In an air gripper, this rod carries the push of a piston to two toggle links. From its seat in the piston (z = 0), an 8 mm pilot 1.5 mm deep with an M4 screw that reaches 6 mm into the rod, the links' common 3 mm pin is at z = 25.2; the links are 2 mm thick, lie side by side and swing about the pin, which must slide in by hand. The rod runs in an 8 mm plastic bush, fitted from the links' side, with the pin up to 9.4 mm beyond the bush; a 5 x 8 mm magnet for a switch must ride between z = 13 and 23, the thrust is 126 N, one blocked jaw can push the pin sideways with 488 N, and the yearly need is 100.

The rod goes down through its bush with the links already on its upper end, so everything below them stays plain, 7.95 mm across. I turn it from 303 stainless, which runs well in plastic and, being hardly magnetic, lets the switch see the magnet.

The upper end is a milled clevis, 4.3 mm wide for two 2 mm links with play, and 6 mm deep. Its eyes are reamed in line to 3.05 mm, so the pin slides in by hand.

The magnet drops through the clevis into a 5.1 mm bore and sits from z = 14.2 to 22.2. The M4 hole from below is drilled 10.5 mm deep, and about 3 mm of solid metal stays between the two.

At the bush's edge, the hollow part over the magnet bends with 488 x 9.4 = 4,590 N mm on 41 mm³, or 112 MPa. At the clevis's root, 488 x 3 = 1,464 N mm on about 12 mm³ makes 122 MPa if both cheeks share alike. That is about half of what 303 yields at, but the cheek beside the loaded link bears more, so this is to be tested.

The part in build123d (millimetres):

```python
"""Piston rod."""

import math
from build123d import *

UP = (Align.CENTER, Align.CENTER, Align.MIN)
DOWN = (Align.CENTER, Align.CENTER, Align.MAX)
BODY_L = 61
GUIDE_BORE = 8
END_SPIGOT_L = 6.5
PISTON_L = 6.5
PISTON_PILOT = 1.5
PISTON_ROD_D, PISTON_THREAD, PISTON_THREAD_L, PISTON_DRILL_L = GUIDE_BORE - 0.05, 4, 8, 10.5  # 0.3 N m and thread locker: the screw only seals and draws the rod back
PIN_FREE = 3.05
PIVOT_Y, PIVOT_DROP, JAW_OPEN = 6, 9, 25
TAIL = (2.3, -7.5)
LINK_L = 9
LINK_T = 2
LINK_PLAY = 0.1
CLEVIS_W = 2 * LINK_T + 3 * LINK_PLAY
CLEVIS_TIP = 3
CLEVIS_L = 6
MAGNET_L = 8
MAGNET_BORE = 5.1
PIVOT_Z = BODY_L - PIVOT_DROP
PISTON_ROD_Z = END_SPIGOT_L + PISTON_L - PISTON_PILOT


def toggle(angle):
    """With the jaws open by that angle from parallel: y and z of the link's pin in the jaw's tail, and z of its pin in the piston."""
    a = math.radians(angle)
    y = PIVOT_Y + TAIL[0] * math.cos(a) + TAIL[1] * math.sin(a)
    z = PIVOT_Z - TAIL[0] * math.sin(a) + TAIL[1] * math.cos(a)
    return y, z, z - math.sqrt(LINK_L**2 - y**2)


TAIL_Y, TAIL_Z, PISTON_PIN_Z = toggle(JAW_OPEN)
PISTON_EYE = PISTON_PIN_Z - PISTON_ROD_Z
PISTON_ROD_L = PISTON_EYE + CLEVIS_TIP


def drill_point(d):
    return d / 2 / math.tan(math.radians(70))


def drilled(d, depth):
    """Cuts a blind hole that ends in the point of a 140 degree drill, down from the present locations."""
    with BuildPart(mode=Mode.PRIVATE) as hole:
        with BuildSketch(Plane.XZ):
            Polygon((0, 0), (0, -depth - drill_point(d)), (d / 2, -depth), (d / 2, 0), align=None)
        revolve()
    add(hole.part, mode=Mode.SUBTRACT)


with BuildPart() as rod:
    Cylinder(PISTON_ROD_D / 2, PISTON_ROD_L, align=UP)
    chamfer(rod.edges().filter_by(GeomType.CIRCLE), 0.4)
    with Locations(Plane.YX):
        drilled(PISTON_THREAD - 0.7, PISTON_DRILL_L)
        Cylinder(PISTON_THREAD / 2, PISTON_THREAD_L, align=DOWN, mode=Mode.SUBTRACT)
    with Locations((0, 0, PISTON_ROD_L)):
        Box(CLEVIS_W, GUIDE_BORE, CLEVIS_L, align=DOWN, mode=Mode.SUBTRACT)
        Cylinder(MAGNET_BORE / 2, CLEVIS_L + MAGNET_L, align=DOWN, mode=Mode.SUBTRACT)
    with Locations(Plane.YZ), Locations((0, PISTON_EYE)):
        Hole(PIN_FREE / 2)  # the pin slides in by hand

result = rod.part
```
